The far end of a switch's toggle spring needs a seat that rocks in the housing while a guide rod slides through it. All distances are from the rocking axis.

- Plastic housing: two blind bores of 5.2 mm on that axis, 3 mm deep, in faces 14.6 mm apart. The roof is 4 mm away on the side opposite the crank.
- Spring: 14 mm outside, 9.6 mm inside. Its end must rest 2.6 mm from the axis, on the crank's side. It presses with 125 N all the time and 283 N at dead centre.
- Rod: 2 mm thick along the axis and 4.6 mm wide. Its tip moves from 3.5 mm short of the axis to 3 mm past it. A wider part of the rod comes within 18.4 mm.
- Motion: 18.6° to either side with each switching.

Greased, dry cabinet. Two per switch, 20,000 a year.

The seat has to pivot, carry the spring and guide the rod. Zinc die casting gives trunnions, spring pilot and slot in one shot, with no machining.

The trunnions are 5 mm thick and enter the housing by 2.7 mm each. At dead centre each carries 142 N on 2.7 × 5 = 13.5 mm², or 10.5 MPa, which a moulded housing can bear. 

A pilot, 9.2 mm at its root and 8.5 long, centres the spring. It also lengthens the guide: at the ends of the throw, where the rod is drawn out furthest, 7.6 mm of it is still inside.

The slot is narrowest, 2.2 × 4.8 mm, at 5 mm from the axis and widens both ways, so that cores can leave from both sides. The rod's tip never draws back past that waist. Behind the axis the body is only 7.6 mm wide, which lets it rock under the roof.

The part in OpenSCAD (millimetres):

```openscad
// Spring seat. Rocks on its trunnions; the guide rod slides through it.

$fn = 96;

DRAFT = 2;
CAST_DRAFT = 1.5;
ROD_T = 2;
ROD_TAIL = 4.6;
SEAT_DROP = 2.6;
SEAT_WAIST = -5;
TRUNNION_D = 5;
TRUNNION_X = 7.3;
SPRING_OUTER = 14;
BOSS_D = 9.2;
BOSS_H = 8.5;
eps = 0.01;

// A rounded block on z = 0, its walls drawn in towards the top.
module pad(long, wide, r, h) {
    hull()
        for (x = [-1, 1], y = [-1, 1])
            translate([x * (long / 2 - r), y * (wide / 2 - r), 0])
                cylinder(h = h, r1 = r, r2 = r - h * tan(DRAFT));
}

// Half of the rod's slot, widening away from the waist.
module slot(long, wide, h) {
    flare = 2 * h * tan(CAST_DRAFT);
    linear_extrude(height = h, scale = [1 + flare / long, 1 + flare / wide])
        square([long, wide], center = true);
}

difference() {
    union() {
        mirror([0, 0, 1])
            pad(2 * TRUNNION_X - 0.4, SPRING_OUTER, 3, SEAT_DROP);
        pad(2 * TRUNNION_X - 0.4, 7.6, 1, 2.6);

        // trunnions
        rotate([0, 90, 0])
            cylinder(h = 2 * (TRUNNION_X + 2.7), d = TRUNNION_D, center = true);

        // boss inside the spring
        translate([0, 0, -SEAT_DROP - BOSS_H])
            cylinder(h = BOSS_H + eps,
                     r1 = BOSS_D / 2 - BOSS_H * tan(CAST_DRAFT),
                     r2 = BOSS_D / 2 + eps * tan(CAST_DRAFT));
    }

    // guide rod slot, narrowest at the waist
    translate([0, 0, SEAT_WAIST])
        for (way = [0, 1])
            mirror([0, 0, way])
                slot(ROD_T + 0.2, ROD_TAIL + 0.2, 9);
}
```
